Please design the screw of a hand-wound trailer jack. Heights are from the underside of its thrust collar, a separate ring with a 17.1 mm bore, 16 mm tall in all.

- Above: a bush of 17 mm bore from 17 to 32.5 mm; a crank yoke from 35.9 to 72.9 mm, driven through an M8 cross bolt at 61.9 mm.
- Below: a nut 75 mm long that starts against the collar, with a 32 mm wide cup in its top and its thread from 10.9 mm below that top; it travels 381 mm down, where the screw must stop it.
- The leg round the screw is 51 mm clear inside and closed 537 mm down.

It lifts 31.1 kN, holds 35.6 kN in compression without creeping back, and takes 94 N·m from the crank. Clockwise cranking pushes the nut down. The collar will be welded on from below. Grease is renewed, but damp gets in. 30,000 a year.

Holding without a brake sets the thread: Tr24 x 4 has a lead angle of 3.3°, about half the friction angle at 0.12. It is left-handed, so clockwise turning drives the nut down. The 19.5 mm core sees 119 MPa at 35.6 kN. With 392 mm free between the collar and the nut's thread, its Euler load is about 96 kN.

The thread is rolled on 22 mm bright C45 bar, its pitch diameter, which wastes no metal. The first 10 mm under the shoulder stay plain, clear of the collar's weld, for which the bar is preheated. Above the shoulder the stem is turned to 16.85 mm, which runs in the bush, and rises 72.9 mm, with an 8.2 mm cross hole for the bolt.

The nut's lower end comes down to 456 mm, so an 8 mm hole at 460 mm takes a spring pin as the stop. The screw ends at 472 mm. Phosphate holds the grease.

The model, in FreeCAD:

```python
"""Lead screw. The shoulder lies at z = 0. The rolled thread is drawn plain, at its major diameter"""

import FreeCAD as App
import Part
from FreeCAD import Vector

OUTER_L = 508
HOUSING_Z = 55
PLATE_T = 10
PLATE_Z = HOUSING_Z + OUTER_L
TOP_Z = PLATE_Z + PLATE_T
STROKE = 381
THREAD_D, LEAD, RUN_OUT, SCREW_CHAMFER = 24, 4, 10, 1
STEM_D = 16.85
STOP_PIN_D = 8
TIP_L = 12
NUT_L = 75  # 16 turns of iron on steel under the cup: 14 MPa on the flanks at the rated lift
THRUST_T = 6
BEARING_T = 15
FLANGE_T = 1.5
TOP_WASHER_T = 3
END_FLOAT = 0.4
BLANK_D = THREAD_D - LEAD / 2  # the thread is rolled on bar of its pitch diameter
BEARING_Z = PLATE_Z - BEARING_T
SHOULDER_Z = BEARING_Z - THRUST_T
STOP_DOWN = NUT_L + STROKE + STOP_PIN_D / 2  # wound out, the nut stands on the pin through the screw's tip
SCREW_L = STOP_DOWN + TIP_L
BOLT_HOLE = 8.2
BOLT_UP = 26
STEM_UP = 37
YOKE_Z = TOP_Z + FLANGE_T + TOP_WASHER_T + END_FLOAT
BOLT_Z = YOKE_Z + BOLT_UP
STEM_L = YOKE_Z + STEM_UP - SHOULDER_Z

stem = Part.makeCylinder(STEM_D / 2, STEM_L)
top_edges = [e for e in stem.Edges if e.BoundBox.ZMin > STEM_L - 0.01]
screw = stem.makeChamfer(SCREW_CHAMFER, top_edges)
screw = screw.fuse(Part.makeCylinder(BLANK_D / 2, RUN_OUT, Vector(0, 0, -RUN_OUT)))
screw = screw.fuse(
    Part.makeCylinder(THREAD_D / 2, SCREW_L - RUN_OUT, Vector(0, 0, -SCREW_L))
)
for z, d in ((BOLT_Z - SHOULDER_Z, BOLT_HOLE), (-STOP_DOWN, STOP_PIN_D)):
    screw = screw.cut(
        Part.makeCylinder(d / 2, 2 * THREAD_D, Vector(-THREAD_D, 0, z), Vector(1, 0, 0))
    )

result = screw
Part.show(result)
```
